One of two camera masts on a greenhouse cart stands beyond the deck's rear edge, so a beam carries both on two legs. Measured from its rear end, the legs are at 185 and 512 mm, 40 mm square and 258 mm tall, each with an M8 thread up its centre; the masts are 40 mm square too and stand on top at 65 and 520 mm, each held fore and aft by corner brackets 38 mm long with M6 screws. Someone hitting the stop button on the rear mast pushes forward with some 100 N, 152 mm above the beam's axis. Camera leads are clipped along it, the air is damp, and five are built a year.

Masts, brackets and clips all want to be fixed and adjusted along the beam, so I use anodised 40 × 40 mm T-slot profile in 6063-T6. Its slots take every nut, and the only machining is two holes.

I saw it to 585 mm. That leaves 65 mm beyond each mast's centre: 20 for half the mast, 38 for its bracket and 7 to spare.

An M8 screw goes down through the beam into each leg. The front mast stands almost over one of them, 8 mm off, so no head may stand proud. A 15 mm counterbore, 12.2 mm deep, lets the head bear on the profile's core and lie 4 mm below the surface. The legs' screws therefore go in before the masts. Their heads block the top slot, so the nut for the front mast's rear bracket, which sits between them, slides in first.

A push of 100 N at 152 mm makes 15 N m at the height of the beam's axis. It also sways the legs: with 50 N on each, and both ends taken as held alike, it bends each leg's joint with about 6.5 N m. Counted from half way up the legs, the push has a lever of 301 mm and makes 30 N m, which the legs, 327 mm apart, answer with a pair of 92 N forces. All this is still little for M8.

The model, in FreeCAD:

```python
"""Beam, along z from its rear end; y points up."""

import FreeCAD as App
import Part
from FreeCAD import Vector

FRONT = Vector(0, -1, 0)


def grid(xs, ys):
    return [(x, y) for x in xs for y in ys]


def both(v):
    return -v, v


CLEARANCE = {2.5: 2.9, 3: 3.4, 4: 4.5, 5: 5.5, 6: 6.6, 8: 9, 16: 16.5}
COUNTERBORE = {2.5: 5, 3: 6.2, 4: 8, 5: 10, 6: 11, 8: 15}
SLOTS = {20: (6.2, 1.8, 11, 3.3, 5.4, 6.1, 4.2), 40: (8.2, 4.3, 20, 7, 9.6, 12.2, 6.8)}
MAST = 40
LEG_YS = (158, 485)
BEAM_FRONT = 85
BEAM_REAR = 670


def outline(points):
    """A closed face through points."""
    corners = [Vector(x, y, 0) for x, y in points]
    return Part.Face(Part.makePolygon(corners + corners[:1]))


def holes(shape, size, mouths, depth, way, head):
    """counterbored (head deep): size is the metric thread."""
    for mouth in mouths:
        for diameter, length in ((COUNTERBORE[size], head), (CLEARANCE[size], depth)):
            tool = Part.makeCylinder(diameter / 2, length, mouth, way)
            # keep the seam in the open slot
            tool.rotate(mouth, way, 90)
            shape = shape.cut(tool)
    return shape.removeSplitter()


def slot_outline(size):
    slot, lip, room, deep, floor, depth, _ = SLOTS[size]
    h = size / 2
    half = [(floor / 2, h - depth), (room / 2, h - deep), (room / 2, h - lip), (slot / 2, h - lip), (slot / 2, h), (h - size / 40, h)]
    side = [(-x, y) for x, y in half[::-1]] + half
    return [p for a, b in ((1, 0), (0, 1), (-1, 0), (0, -1)) for p in [(a * x + b * y, a * y - b * x) for x, y in side]]


def slot_voids(size):
    return [[(x + u, y + v) for u, v in ((-2.5, -2.5), (2.5, -2.5), (2.5, 2.5), (-2.5, 2.5))] for x, y in grid(both(15), both(15))] if size == 40 else []


def profile(size, length):
    """T-slot profile along z."""
    along = Vector(0, 0, length)
    bar = outline(slot_outline(size)).extrude(along)
    bar = bar.cut(Part.makeCylinder(SLOTS[size][-1] / 2, length))
    for void in slot_voids(size):
        bar = bar.cut(outline(void).extrude(along))
    return bar


beam = profile(MAST, BEAM_REAR - BEAM_FRONT)
beam = holes(beam, 8, [Vector(0, MAST / 2, BEAM_REAR - y) for y in LEG_YS], MAST, FRONT, SLOTS[MAST][5])

result = beam
Part.show(result)
```
